- **Job:** seat for one guide rail of a floor track that carries a robot.
- **Below:** a steel box beam, 200 mm wide with 8 mm walls and corners rounded to 16 mm. Datum: the middle of its top face.
- **Above:** a rail 45 mm wide and 5,250 mm long, centred 15 mm outward of the datum. Its underside is 30 mm above the beam.
- **Rail screws:** 50 of M12, 105 mm apart, the first 52.5 mm from the end. They reach 24 mm below the rail.
- **Load:** about 41 kN down or 5 kN up, shared by three guide blocks.
- **Room:** a cover stands 100 mm outward of the datum.
- **Environment:** indoors, oil and scale dust.
- **Number:** 150 a year.

The beam's 8 mm wall is too thin for screws that reach 24 mm down, so the seat has to supply the thread. A 30 mm thick flat bar fills the height and gives the M12 screws two diameters of engagement, enough in S235.

The bar is bought 35 mm thick and sawn to 5,250 mm. It is welded to the beam, so mild steel suits. The welds bend it, and a guide rail needs a straight, flat seat, so its top is then milled down to the 30 mm. The 50 holes are drilled and tapped last; done before welding, they would move with the weld's shrinkage. The drill goes on through the beam's wall, so that the tap can run out below the bar.

The bar is 140 mm wide. It lies from 90 mm inward to 50 mm outward of the datum, which leaves room for a seam on each side. The beam's flat ends 84 mm from the datum, so the bar's inner edge reaches 6 mm over the rounded corner and stands 1.2 mm clear of it; the inner seam must be made that much larger to fill the gap. The row of threads is therefore 35 mm off the bar's own centre line.

CAD program (CadQuery, mm):

```python
"""Rail bar. It lies along z from one end, with x outward and y up; the brief's datum is the line x = 20, y = -15."""

import cadquery as cq

SEAT_Y = 550
RAIL_Y = 585
RAIL_PITCH = 105
RAIL_HOLES = 50
WIDE, HIGH = 140, 30
THREAD = 12

result = (
    cq.Workplane("XY")
    .box(WIDE, HIGH, RAIL_HOLES * RAIL_PITCH, centered=(True, True, False))
    .copyWorkplane(cq.Workplane("XZ", origin=(RAIL_Y - SEAT_Y, -HIGH / 2, 0)))
    .pushPoints([(0, RAIL_PITCH / 2 + k * RAIL_PITCH) for k in range(RAIL_HOLES)])
    .hole(THREAD)
)
```
